A robot arm hangs on a horizontal M16 threaded rod, held by one nut. Outside that nut we want a ring round the rod as a backstop: if the nut works loose, it must run square against the ring and stay on.

A cross bar holds the ring. The bar's M6 thread screws right through the rod's diameter, at 90 degrees to it, and comes out on the far side. On the near side the bar steps up to 6.5 mm diameter. That step has to come to rest on your ring, 10 mm from the rod's axis. Technicians take bar and ring off whenever the arm leaves its stand, so the ring must slide freely over the thread.

There is no load in normal use. The bar crosses the rod 39 mm beyond the nut's outer face. Dry indoor air. Ten a year.

This is a plain ring, so it is turned from mild steel bar, drilled and parted off, then drilled across. Blackening is enough protection indoors.

The bar's step must stop 10 mm from the rod's axis, which sets the outside at 20 mm. The bore is 16.2 mm and slides over the M16 crests with 0.1 mm a side. That leaves a wall of 1.9 mm, ample for a backstop that normally carries nothing.

The cross hole is 6.1 mm and runs through both walls. The M6 thread passes, but the 6.5 mm step cannot. The ring is 18 mm long with the hole in the middle, so about 6 mm of full ring stands on each side of it. That gives the nut an unbroken, square end face. One outer edge has a 0.5 mm chamfer.

The model, in build123d:

```python
"""Rod collar."""

from build123d import *

COLLAR_D, COLLAR_L, COLLAR_BORE, COLLAR_HOLE = 20, 18, 16.2, 6.1
X, Y, Z = Vector(1, 0, 0), Vector(0, 1, 0), Vector(0, 0, 1)
CUT = Mode.SUBTRACT
UP = (Align.CENTER, Align.CENTER, Align.MIN)


def at(x, y, z, way=Z, flat=None):
    """A place whose z points along way; a screw set there has its head on that side."""
    return Plane((x, y, z), x_dir=flat or (Y if abs(way.X) > 0.9 else X - way * way.X), z_dir=way).location


def bore(d, depth, *places, above=0):
    """Holes that go down from these places, and start this far above them."""
    with Locations(*[place * Pos(0, 0, -depth) for place in places]):
        Cylinder(d / 2, depth + above, align=UP, mode=CUT)


def outline(*corners):
    with BuildSketch() as sketch:
        with BuildLine():
            Polyline(*corners, close=True)
        make_face()
    return sketch.sketch


def turned(*corners, mode=Mode.ADD):
    """Revolves a profile of (radius, z) about z."""
    revolve(Plane.XZ * outline(*corners), Axis.Z, mode=mode)


COLLAR_PROFILE = [(COLLAR_D / 2 - 0.5, COLLAR_L / 2), (COLLAR_D / 2, COLLAR_L / 2 - 0.5)]

inner, outer, half = COLLAR_BORE / 2, COLLAR_D / 2, COLLAR_L / 2
with BuildPart() as collar:
    turned((inner, half), *COLLAR_PROFILE, (outer, -half), (inner, -half))
    bore(COLLAR_HOLE, COLLAR_D, at(outer, 0, 0, X))

result = collar.part
```
